On a shelf-carrying robot, a 20 mm pin carries the rocker of each drive wheel. The pin slides in from outside, and this part supports its outer end.

Requirements, measured from the pin's axis:
- It stands on the steel base plate, whose top is 37 mm below, and is joined to nothing else.
- A steel keeper, 46 x 20 x 5 mm, lies flat on the outer face, from 6 to 52 mm behind the axis. It engages a slot in the pin and is screwed down 30 and 44 mm behind the axis.
- The rocker's thrust shim, 28 mm across, runs against the inner face.
- Loads: 2.5 kN upright, up or down, and 1 kN along the pin from the tyre's side grip.
- The pin must line up with a second support 67.5 mm further in.
- Two per robot, 3,000 a year.

Nothing braces this lug sideways, so its foot has to resist the thrust along the pin. A laser-cut plate of S355, 12 mm thick and 76 mm long, gives 76 × 12²/6 = 1,824 mm³ there. With 1 kN acting 37 mm up, the stress is 20 MPa.

The length comes from the keeper. The plate runs 54 mm behind the axis, so the keeper lies on it fully, and 22 mm ahead. The top is 22 mm above the axis, which leaves 12 mm of metal over the bore; both upper corners are rounded to R12.

Two M6 threads for the keeper go right through the plate. They are tapped after welding, as the 20 mm H7 bore is reamed then, in line with the inner support. That way weld distortion affects neither the pin's fit nor the keeper's position. Chamfers at both ends of the bore lead the pin in.

CAD program (FreeCAD, mm):

```python
"""Outer lug."""

import FreeCAD as App
import Part
from FreeCAD import Vector

BASE_Z, BASE_T = 30, 8
FLOOR = BASE_Z + BASE_T  # the base plate's top
PIVOT_Z = 75
FORK_T = 12
FORK_R = 22
OUTER_LUG_BACK = 54
KEEPER_SCREWS = [(30, 0), (44, 0)]
PIN_D = 20


def rounds(spots, d, z0, z1):
    """Upright cylinders from z0 to z1."""
    return [Part.makeCylinder(d / 2, z1 - z0, Vector(x, y, z0)) for x, y in spots]


def countersinks(spots, d, z, way=-1):
    """90 degree cones, d across at height z."""
    return [Part.makeCone(d / 2, 0, d / 2, Vector(x, y, z), Vector(0, 0, way)) for x, y in spots]


CENTRE = [(0, 0)]


def pivot_lug(*top):
    """About the pivot, x forward and y up, from its upper corners."""
    foot = FLOOR - PIVOT_Z
    points = [(top[-1][0], foot), (top[0][0], foot), *top]
    outline = Part.makePolygon([Vector(x, y, 0) for x, y in points + points[:1]])
    lug = Part.Face(outline).extrude(Vector(0, 0, FORK_T))
    corners = [
        e
        for e in lug.Edges
        if abs(e.CenterOfMass.z - FORK_T / 2) < 0.01
        and e.CenterOfMass.y > foot + 0.01
        and e.CenterOfMass.x < FORK_R + 0.01
    ]
    lug = lug.makeFillet(12, corners)
    lug = lug.cut(rounds(CENTRE, PIN_D, 0, FORK_T))  # H7, in line with its fellow
    lug = lug.cut(countersinks(CENTRE, PIN_D + 1, FORK_T))
    lug = lug.cut(countersinks(CENTRE, PIN_D + 1, 0, 1))
    return lug


plain = pivot_lug((FORK_R, FORK_R), (-OUTER_LUG_BACK, FORK_R))
lug = plain.cut(rounds([(-x, y) for x, y in KEEPER_SCREWS], 6, 0, FORK_T))

result = lug.removeSplitter()
Part.show(result)
```
